Two struts, 150 mm apart, hold each outboard thruster of an underwater vehicle. The thruster is an anodised can of 78 mm diameter, left bare where the struts grip it, that must come out for service and be held without marks or holes. From the can's axis, the seat on the hull lies 123 mm inboard: a pocket 12.5 mm wide and 3 mm deep, reaching from 9 mm above the axis to 40 mm below, with two M6 screws coming through it 3 and 28 mm below the axis. The thrust of 60 N acts along the can, square to the strut, and one strut should bear it alone. A 19 mm zinc anode with an M5 screw must sit on the strut. Sea water; 24 a year.

Thrust bends the strut across its thickness. At the root, 60 N × 123 mm = 7.4 N m on a section 43 × 12 mm gives about 7 MPa. The two M6 screws share 7,400/6 = 1.2 kN. So 12 mm plate of 6061-T6 is ample, and it gives the root screws and the clamp screw room for their threads.

The outline is cut by laser with the eye undersize. The eye is then milled to 78.06 mm, as it must grip a turned can evenly. Round it stands a 6 mm ring.

A slit 3 mm wide runs from the eye to 26 mm short of the root, 12 mm below the axis. One M5 screw, 55 mm inboard of the axis, draws it shut and closes the eye on the can. Its head sits in a counterbore from below. The anode's thread is in the lower arm. The strut is anodised but left bare in this thread and in the eye, where it meets the can's bare metal, so that the zinc protects strut and can. Anodising in either place would insulate the zinc, so both are masked.

The part in CadQuery (millimetres):

```python
"""Pod strut. The sketch's x is the hull's y, which runs outboard, and its y is the hull's z, up. In the hull the can's axis stands at y = 678, z = -36, and the root at y = 555."""

import cadquery as cq

PLATE = 12
POD_AT = (660, 678, -36)
CAN_OD = 78
FOOT_Z = (-76, -27)
FOOT_Y = 558
STRUT_RING = 6
STRUT_POCKET = 3
STRUT_SCREW_Z = (-39, -64)
SLIT = 3
STRUT_ANODE = (598, -60)
PITCH = {3: 0.5, 4: 0.7, 5: 0.8, 6: 1, 8: 1.25, 12: 1.5, 16: 1.5, 20: 1.5}
CLEAR = {3: 3.4, 4: 4.5, 5: 5.5, 6: 6.6, 8: 9}


def tap_drill(d):
    return round(d - PITCH[d] + 0.01, 1)


def tapped(at, d, thread):
    """A tapped hole along x, drilled two and a half pitches past its thread."""
    r = tap_drill(d) / 2
    depth = thread + 2.5 * PITCH[d]
    return (
        cq.Workplane("XY", origin=at)
        .polyline([(0, 0), (0, d / 2), (thread, d / 2), (thread, r), (depth, r), (depth + 0.6 * r, 0)])
        .close()
        .revolve(360, (0, 0), (1, 0))
    )


STRUT_ROOT = FOOT_Y - STRUT_POCKET
SLIT_Z, SLIT_END = POD_AT[2] - 12, STRUT_ROOT + 26
CLAMP_AT = (POD_AT[1] - CAN_OD / 2 - 16, SLIT_Z - 11, PLATE / 2)  # under the head of the screw that draws the slit shut

_, y, z = POD_AT
ring = cq.Workplane("XY").center(y, z).circle(CAN_OD / 2 + STRUT_RING).extrude(PLATE)
strut = (
    cq.Workplane("XY")
    .polyline([(STRUT_ROOT, FOOT_Z[0] + 3), (y, z - 28), (y, z + 6), (STRUT_ROOT, FOOT_Z[1] - 3)])
    .close()
    .extrude(PLATE)
    .union(ring)
    .edges("|Z")
    .edges(cq.selectors.BoxSelector((SLIT_END, z - CAN_OD, -1), (y, z + CAN_OD, PLATE + 1)))
    .fillet(8)
)

can = cq.Workplane("XY").center(y, z).circle(CAN_OD / 2 + 0.03).extrude(PLATE)
slit = cq.Workplane("XY").center((SLIT_END + y) / 2, SLIT_Z).slot2D(y - SLIT_END, SLIT).extrude(PLATE)
strut = strut.cut(can).cut(slit)

for screw_z in STRUT_SCREW_Z:
    strut = strut.cut(tapped((STRUT_ROOT, screw_z, PLATE / 2), 6, 15))

# The clamp screw: head, clearance as far as the slit, then thread out through the top
head = cq.Workplane("XZ", origin=CLAMP_AT).circle(9 / 2).extrude(16)
clearance = cq.Workplane("XZ", origin=CLAMP_AT).circle(CLEAR[5] / 2).extrude(-11)
thread = cq.Workplane("XZ", origin=(CLAMP_AT[0], SLIT_Z, PLATE / 2)).circle(5 / 2).extrude(-20)
anode = cq.Workplane("XY").center(*STRUT_ANODE).circle(5 / 2).extrude(PLATE)

result = strut.cut(head).cut(clearance).cut(thread).cut(anode)
```
